This compound gear is the second of three between a servo's motor and its output. Heights are in mm above its lower shim.

- Turns on a hardened Ø3 pin, between shims 11.4 apart, with 0.4 end float.
- Driven at 19.5 centres by a 13-tooth pinion: module 0.6, 20°, shift +0.4, height 0 to 3.8. Ratio 4:1.
- Drives a 48-tooth wheel at 23.6 centres: module 0.8, 20°, shift −0.4, height 7 to 11.
- Clear a Ø26.6 wheel at 19.5 (3.8 to 6.3), a Ø13.8 pinion at 23.6 (0 to 7) and a Ø7.4 pinion at 11.9 (from 3.3 up).
- Torque: 1.3 N·m for seconds, 0.44 N·m lasting; up to 360 rpm.
- Greased, indoors.
- 10,000 a year.

Two sets of teeth sit face to face here, and a hob could not cut the smaller set right up to the larger. Pressing both from steel powder needs no run-out and no joint. At 10,000 a year the press tool is worth it. The gear is then hardened and its bore ground to 3.04 mm.

The wheel has 52 teeth and is 2.5 mm wide, so it passes below the neighbouring pinion that starts at 3.3 mm, even with the float.

The pinion has 11 teeth. It meshes only at the top, but runs on for 8.5 mm and so fills the height to the upper shim without a spacer. Between its roots and the bore 2.2 mm of metal remain.

At peak torque I estimate 280 MPa at the pinion's roots and 1,220 MPa on its flanks. That is high for sintered steel and needs a life test.

The part in CadQuery (millimetres):

```python
"""Second gear, wheel down. z = 0 is where wheel and pinion meet, 2.5 mm above the lower shim."""

import math
import cadquery as cq


def polar(origin, distance, angle):
    return (origin[0] + distance * math.cos(math.radians(angle)), origin[1] + distance * math.sin(math.radians(angle)))


def bearing_of(a, b):
    return math.degrees(math.atan2(b[1] - a[1], b[0] - a[0]))


LOWER_H, UPPER_H = 8, 8.4
WALL = 2
SEAM_Z = 45.3  # the gearbox's seam, above the tip of the servo's output shaft
BOTTOM_Z, TOP_Z = SEAM_Z - LOWER_H, SEAM_Z + UPPER_H
FLOOR_Z, CEILING_Z = BOTTOM_Z + WALL, TOP_Z - WALL
STAGES = [(0.5, 12, 52), (0.6, 13, 52), (0.8, 11, 48), (1.0, 11, 42)]
PRESSURE_ANGLE, SHIFT = 20, 0.4  # pinions are shifted out and wheels in by as much
BACKLASH = 0.05  # off each tooth
ROOT_FILLET = 0.38  # modules
PIN_D = {1: 3, 2: 3, 3: 4}  # ISO 8734 dowels
GEAR_PLAY = 0.04
SHIM_T, END_FLOAT = 0.5, 0.4  # the float outlasts two cast faces and a sintered length
STACK_H = CEILING_Z - FLOOR_Z - 2 * SHIM_T - END_FLOAT
WHEEL_W = {1: 2.5, 2: 2.5, 3: 4, 4: 6.5}
PINION_L = {1: 3.8, 2: STACK_H - WHEEL_W[2], 3: STACK_H - WHEEL_W[3]}


def tip_d(module, count, shift):
    return module * (count + 2 + 2 * shift)


def teeth(module, count, shift, thinned=BACKLASH):
    """Involute teeth whose flanks blend into the root circle by fillets; the first points along +x."""
    alpha, origin, step = math.radians(PRESSURE_ANGLE), (0, 0), 360 / count
    pitch_r, tip_r, fillet_r = module * count / 2, tip_d(module, count, shift) / 2, ROOT_FILLET * module
    base_r, root_r = pitch_r * math.cos(alpha), tip_r - 2.25 * module
    at_base = math.degrees((module * (math.pi / 2 + 2 * shift * math.tan(alpha)) - thinned) / (2 * pitch_r) + math.tan(alpha) - alpha)

    def flank(roll):
        """The point of the involute that is unwound by this length from the base circle."""
        normal = at_base - math.degrees(roll / base_r)
        return polar(polar(origin, base_r, normal), roll, normal + 90)

    first_roll, last_roll = math.sqrt(max((root_r + fillet_r) ** 2 - base_r**2, 0)) - fillet_r, math.sqrt(tip_r**2 - base_r**2)
    points = [flank(max(first_roll, 0) + (last_roll - max(first_roll, 0)) * k / 7) for k in range(8)]
    if first_roll > 0:
        foot, centre = points[0], polar(points[0], fillet_r, at_base - math.degrees(first_roll / base_r) + 90)
    else:  # the flank runs on radially below the base circle
        foot = polar(origin, math.sqrt(root_r * (root_r + 2 * fillet_r)), at_base)
        centre = polar(foot, fillet_r, at_base + 90)
    toe = polar(origin, root_r, bearing_of(origin, centre))
    chord_middle = ((toe[0] + foot[0]) / 2, (toe[1] + foot[1]) / 2)
    bend = polar(centre, fillet_r, bearing_of(centre, chord_middle))

    def place(point, k, side):
        """The point on the left (1) or right (-1) side of tooth k."""
        return polar(origin, math.hypot(*point), side * bearing_of(origin, point) + k * step)

    outline = cq.Workplane("XY").moveTo(*place(toe, 0, -1))
    for k in range(count):
        right = [place(p, k, -1) for p in points]
        left = [place(p, k, 1) for p in reversed(points)]
        outline = outline.threePointArc(place(bend, k, -1), place(foot, k, -1))
        if first_roll <= 0:
            outline = outline.lineTo(*right[0])
        outline = outline.spline(right[1:], includeCurrent=True).lineTo(*left[0]).spline(left[1:], includeCurrent=True)
        if first_roll <= 0:
            outline = outline.lineTo(*place(foot, k, 1))
        outline = outline.threePointArc(place(bend, k, 1), place(toe, k, 1))
        outline = outline.threePointArc(polar(origin, root_r, (k + 0.5) * step), place(toe, k + 1, -1))
    return outline.close()


def wheel_teeth(stage):
    module, _, count = STAGES[stage - 1]
    return teeth(module, count, -SHIFT)


def pinion_teeth(stage):
    module, count, _ = STAGES[stage - 1]
    return teeth(module, count, SHIFT)


PINION_WAY = {1: -1, 2: 1}
n = 2
way = PINION_WAY[2]
bore = PIN_D[2] + GEAR_PLAY

wheel = wheel_teeth(n).extrude(-way * WHEEL_W[n])
pinion = pinion_teeth(n + 1).extrude(way * PINION_L[n])
pin_hole = cq.Workplane("XY").circle(bore / 2).extrude(STACK_H, both=True)

result = wheel.union(pinion).cut(pin_hole)
```
